Please design the piece that closes an armature slot once the wire is in. It keeps the coils from flying out and insulates them from the tooth tips.

From the armature's axis, the tooth tips' undersides lie at 28.8 mm radius, with a 2.4 mm opening between them. The slot's flanks run inwards at 15° to its middle. Inside its paper lining, 0.25 mm thick, the slot is 11.4 mm wide at 28.8 mm radius and 9.3 mm at 24.8 mm. The lining stops at 28.2 mm and is 75 mm long, 2 mm proud of the end insulators at both ends. These are 1.5 mm thick and lie against the steel core's end faces.

At 1,350 rpm a slot's copper, with its share of the end turns, pushes outwards with about 20 N. The winding carries 180 V at about 137 °C and is varnished afterwards. Allow no less than 3 mm of surface path from wire to steel. The piece is slid in from one end. 144,000 a year, 12 to a motor.

A flat strip would hold the copper, but the wire could then creep round the top of the lining to the steel. So I make it a channel. Its 0.5 mm roof lies under the tooth tips, and its legs go 4 mm down inside the lining. They overlap it from 28.2 to 24.8 mm radius, which is 3.5 mm of path along the flank.

The section is the same from end to end, so pultruded glass-polyester of class F suits it: stiff lengthwise for sliding in, good for 137 °C, and needing only a saw cut. The 20 N is spread over 75 mm of length and bridges just the 2.4 mm opening.

The legs follow the slot's 15° flanks, and the outer corners have a 0.7 mm radius. It is cut to 75 mm, flush with the lining, so the ends keep the same distance. Varnish fixes it.

The model, in build123d:

```python
"""Slot wedge. A channel that roofs the slot under the tooth tips, and reaches down inside the liner."""

from math import cos, radians, sin, tan
from build123d import *

SHEETS = 136
SHEET_T = 0.5
CORE_L = SHEETS * SHEET_T
SLOTS = 12
TOOTH_W = 3.4
SLOT_ROOT = 15
SLOT_TOP = 28.8
SLOT_HALF_ANGLE = 180 / SLOTS
SLOT_ROOT_R = SLOT_ROOT * sin(radians(SLOT_HALF_ANGLE)) - TOOTH_W / 2
INSULATOR_T = 1.5
LINER_T = 0.25
LINER_PROUD = 2
WEDGE_T = 0.5
WEDGE_H = 4
WEDGE_CORNER = 0.7
WEDGE_FOOT = SLOT_TOP - WEDGE_H
SLOT_L = CORE_L + 2 * (INSULATOR_T + LINER_PROUD)


def slope(angle):
    return tan(radians(angle))


def polar(r, angle, z=0):
    return Vector(r * cos(radians(angle)), r * sin(radians(angle)), z)


def slot_half_width(x, inset=0.0):
    """Of a slot that lies along X, between teeth with parallel flanks."""
    return x * slope(SLOT_HALF_ANGLE) - (TOOTH_W / 2 + inset) / cos(radians(SLOT_HALF_ANGLE))


def slot_outline(top, inset=0.0, corner=0.0):
    """A round-bottomed slot up to top, drawn in from root and flanks by inset, with that radius at its shoulders."""
    r = SLOT_ROOT_R - inset
    foot = Vector(SLOT_ROOT, 0) + polar(r, 90 + SLOT_HALF_ANGLE)
    half = slot_half_width(top, inset)
    with BuildSketch() as slot:
        with BuildLine():
            Polyline(foot, (top, half), (top, -half), (foot.X, -foot.Y))
            ThreePointArc((foot.X, -foot.Y), (SLOT_ROOT - r, 0), foot)
        make_face()
        if corner:
            fillet(slot.vertices().group_by(Axis.X)[-1], corner)
    return slot.sketch


with BuildPart() as wedge:
    with BuildSketch():
        for inset, mode in ((0, Mode.ADD), (WEDGE_T, Mode.SUBTRACT)):
            add(slot_outline(SLOT_TOP - inset, LINER_T + inset, WEDGE_CORNER - inset), mode=mode)
        split(bisect_by=Plane.YZ.offset(WEDGE_FOOT))
    extrude(amount=SLOT_L, dir=(0, 0, 1))

result = wedge.part
```
